The part joins the hub of a lunar rover's all-metal wheel to its middle hoop. Eight a year.

Interfaces, from the wheel's centre, with angle 0 through a hub screw:

- Hub: pilot 73.8 mm across, flange 98 mm, six M4 screws on a 88 mm circle.
- Middle hoop: aluminium, inner radius 136 mm, 14 mm wide, to be welded on. Rivet heads sit inside it every 15 degrees, starting at 7.5.
- Twelve struts, 4 mm thick, run out to the side hoops, six from each face, at 0, 60, 120 degrees and so on. Each stands on the face from radius 85 to 112 and has a tab 8 mm long at radius 101, reaching 1.9 mm in. They are welded too.

Loads: 370 N on the wheel, and 46 N m of drive torque. The hoop should be held at intervals of no more than 35 degrees. Abrasive dust and deep cold.

Welded all round and flat, this is a laser-cut part: 4 mm 5052 sheet, which welds well and needs no tool.

Six spokes line up with the hub screws and the struts. Each forks near radius 113, just beyond the strut's foot, so the foot stands on metal over its full length. The two tines reach the hoop about 15 degrees either side of the spoke. Twelve supports then hold it roughly every 30 degrees, and each tine lands between two rivet heads.

The spokes narrow from about 16 mm at the hub to 13 mm at the fork. The drive's torque puts 46 / 0.136 / 6 = 56 N on each at the hoop, which bends the root to under 30 MPa, low enough for metal softened by welding.

Slots of 8.2 x 4.2 mm take the tabs from both faces and locate the struts. The centre hole is 74 mm, which leaves 4.75 mm of metal on the inner side of each screw hole; on the outer side the spoke begins.

The model, in build123d:

```python
"""Wheel spider. Six spokes, each forking to the middle hoop."""

import math
from build123d import *

CLEARANCE = {2: 2.4, 2.5: 2.9, 3: 3.4, 4: 4.5, 5: 5.5, 6: 6.6, 8: 9, 10: 11}
HUB_FLANGE = 98
HUB_PCD = 88
HUB_PILOT = 74
SPIDER_T, SPOKES, SPOKE_W, FORK_R, FORK_ANGLE = 4, 6, 13, 106, 15
HOOP_T = 4
MID_HOOP_R = 140
STRUT_R, STRUT_TAB = 101, 8


def outline(points, plane=Plane.XY):
    """A sketch through corners (u, v) or (u, v, radius)."""
    with BuildSketch(plane) as sketch:
        with BuildLine():
            Polyline([p[:2] for p in points], close=True)
        make_face()
        for u, v, radius in (p for p in points if len(p) == 3):
            fillet(sketch.vertices().sort_by_distance((u, v, 0))[0], radius)
    return sketch.sketch


def swung(u, v, degrees):
    c, s = math.cos(math.radians(degrees)), math.sin(math.radians(degrees))
    return u * c - v * s, u * s + v * c


rim, half = MID_HOOP_R - HOOP_T, SPOKE_W / 2
arm = [(HUB_PILOT / 2, half + 2), (FORK_R - 4, half, 14), swung(rim + 2, 0, FORK_ANGLE + 2.2), swung(rim + 2, 0, FORK_ANGLE - 1.2)]
with BuildPart() as spider:
    with BuildSketch() as plan:
        Circle(HUB_FLANGE / 2 + 2)
        with PolarLocations(0, SPOKES):
            add(outline(arm + [(FORK_R + 7, 0, 7)] + [(u, -v, *r) for u, v, *r in reversed(arm)]))
        fillet([v for v in plan.vertices() if abs(math.hypot(v.X, v.Y) - HUB_FLANGE / 2 - 2) < 0.01], 8)
        Circle(rim - 0.05, mode=Mode.INTERSECT)
        Circle(HUB_PILOT / 2, mode=Mode.SUBTRACT)
        with PolarLocations(HUB_PCD / 2, SPOKES):
            Circle(CLEARANCE[4] / 2, mode=Mode.SUBTRACT)
        with PolarLocations(STRUT_R, SPOKES):
            Rectangle(STRUT_TAB + 0.2, SPIDER_T + 0.2, mode=Mode.SUBTRACT)
    extrude(amount=SPIDER_T / 2, both=True)

result = spider.part
```
